This is the housing of a side-cranked trailer jack, 50,000 a year, outdoors. All heights are below the crank's axis unless stated.

Inside slides a leg of 50.8 mm diameter with a groove 3.6 mm deep on the trailer's side. It must not turn, against 14.5 N·m from the screw at full lift, and 37 N·m when a hand's 250 N on the 148 mm crank runs the nut against its stop. Its top travels from 46.5 to 300.5 mm, and its foot's floor comes up to 408 mm. A loose steel disc, 51 mm across and 6 mm thick, has its top face at 25.5 mm. It is pushed up with 8.9 kN, and down with a few kilograms when the leg hangs.

The crank runs in two bushings with 17.85 mm square bodies, on opposite sides. The trailer bracket fits a 57.15 mm diameter, from 75 to 195 mm. An M6 grease nipple goes in at 19.5 mm, opposite the bracket. The screw and bearing below the disc need grease too. A plug cap seats 24 mm above the axis; its lug, 4.6 mm wide and 3.5 mm deep, points to the crank side.

The bracket fixes the outside at 57.15 mm. With a 2.6 mm wall the bore is 51.95 mm, which passes both leg and disc and gives the nipple 2.6 turns of thread. Stock S355 tube is sawn to 419 mm, ending 13 mm above the foot's floor.

The disc is held by the wall itself. Three dents, 2.3 mm deep, overlap its top by about 50 mm² in all, so 8.9 kN bears at 180 MPa. Three rounder dimples carry it from below. They are pressed on mandrels while the tube holds nothing but the disc.

A key, 40 mm long and pressed 3.5 mm in, runs in the leg's groove. The groove's flanks slope at 36°, so at 37 N·m the leg presses on it with about 2.2 kN: 1.4 kN sideways and 1.7 kN outward. Shear is only 13 MPa over 40 × 2.6 mm of wall, but the push also bends the tube out of round. Reckoned as a ring of the lowest 70 mm, pulled apart by the full 2.2 kN, the wall sees about 240 MPa, and S355 yields at 355 MPa. The key sits near the lower end, where the leg still covers it at full travel.

Both 18 mm square windows are broached in one stroke, so the bushings line up. Their corners are rounded to 2 mm. A 5 × 5 mm notch takes the cap's lug. A 5 mm port at 52 mm lets grease in below the disc once the leg is down.

The model, in FreeCAD:

```python
"""Outer tube. Its lower end lies on z = 0, the crank's axis at z = 395, and the crank's side is toward -y.
TUBE_TOP, PLATE_TOP and the names in _Z are heights above the ground, which is 21 mm lower. The plate is the steel disc."""

import FreeCAD as App
import Part
from FreeCAD import Vector

INCH = 25.4
WASHER_T = 2.5
NIPPLE_D = 6
TUBE_D = 2.25 * INCH
TUBE_WALL = 2.6  # leg and plate still go in at 0.3 under size and a wall 10% over
TUBE_R, BORE_R = TUBE_D / 2, TUBE_D / 2 - TUBE_WALL
TUBE_Z, TUBE_TOP = 21, 440
CRANK_Z = 416
NIPPLE_Z = 396.5
LUBE_D, LUBE_Z = 5, 364  # port at the back, for greasing thread and bearing
WINDOW, WINDOW_R = 18, 2
NOTCH_W, NOTCH_H = 5, 5
STAKES = 3
DENT_R, DENT_DEPTH, DENT_ABOVE = 3, 2.3, 2
DIMPLE_R, DIMPLE_DEPTH, DIMPLE_BELOW = 12, 2, 5
KEY_Z, KEY_L, KEY_R, KEY_DEPTH = 70, 40, 2, 3.5
GEAR_BACK = 23
PLATE_T = 6
PLATE_TOP = CRANK_Z - GEAR_BACK - WASHER_T
PLATE_Z = PLATE_TOP - PLATE_T


def tube_blank():
    """The outer tube before it is staked."""
    height = TUBE_TOP - TUBE_Z
    tube = Part.makeCylinder(TUBE_R, height).cut(Part.makeCylinder(BORE_R, height))
    window = Part.makeBox(
        WINDOW,
        2 * TUBE_D,
        WINDOW,
        Vector(-WINDOW / 2, -TUBE_D, CRANK_Z - TUBE_Z - WINDOW / 2),
    )
    window = window.makeFillet(
        WINDOW_R,
        [e for e in window.Edges if abs(e.tangentAt(e.FirstParameter).y) > 0.9],
    )
    notch = Part.makeBox(
        NOTCH_W,
        TUBE_D,
        2 * NOTCH_H,
        Vector(-NOTCH_W / 2, -TUBE_D, height - NOTCH_H),
    )
    nipple_hole = Part.makeCylinder(
        NIPPLE_D / 2, TUBE_D, Vector(0, 0, NIPPLE_Z - TUBE_Z), Vector(0, -1, 0)
    )
    lube_port = Part.makeCylinder(
        LUBE_D / 2, TUBE_D, Vector(0, 0, LUBE_Z - TUBE_Z), Vector(0, 1, 0)
    )
    return tube.cut(window).cut(notch).cut(nipple_hole).cut(lube_port)


def dents(grow=0):
    """The noses of the staking tools; grown by the wall, they give the bulges inside the tube.
    All are pressed before the leg goes in, against two mandrels that back the wall and hold the plate at its depth below the windows."""
    # over the support plate: these carry the load
    dent_l = TUBE_D * 0.7
    dent = Part.makeCylinder(
        DENT_R + grow,
        dent_l,
        Vector(TUBE_R - DENT_DEPTH + DENT_R, -dent_l / 2, PLATE_TOP + DENT_ABOVE - TUBE_Z),
        Vector(0, 1, 0),
    )
    # under it: these carry the hanging leg
    dimple = Part.makeSphere(
        DIMPLE_R + grow,
        Vector(TUBE_R - DIMPLE_DEPTH + DIMPLE_R, 0, PLATE_Z - DIMPLE_BELOW - TUBE_Z),
    )
    # key for the leg's groove
    key = Part.makeBox(
        2 * (KEY_R + grow),
        TUBE_R,
        KEY_L + 2 * grow,
        Vector(
            -(KEY_R + grow),
            TUBE_R - KEY_DEPTH - grow,
            KEY_Z - TUBE_Z - KEY_L / 2 - grow,
        ),
    )
    noses = key.makeFillet(KEY_R + grow - 0.1, key.Edges)
    stakes = []
    for i in range(STAKES):
        angle = 90 + i * 360 / STAKES
        stakes.append(dent.rotated(Vector(0, 0, 0), Vector(0, 0, 1), angle))
        stakes.append(dimple.rotated(Vector(0, 0, 0), Vector(0, 0, 1), angle))
    return noses.multiFuse(stakes)


# the bulges end inside the wall and leave the plate's seat free
bulges = (
    dents(TUBE_WALL)
    .common(Part.makeCylinder(BORE_R + TUBE_WALL / 2, TUBE_TOP))
    .cut(Part.makeCylinder(TUBE_R, PLATE_T, Vector(0, 0, PLATE_Z - TUBE_Z)))
)
tube = tube_blank().fuse(bulges).cut(dents()).removeSplitter()

result = tube
Part.show(result)
```
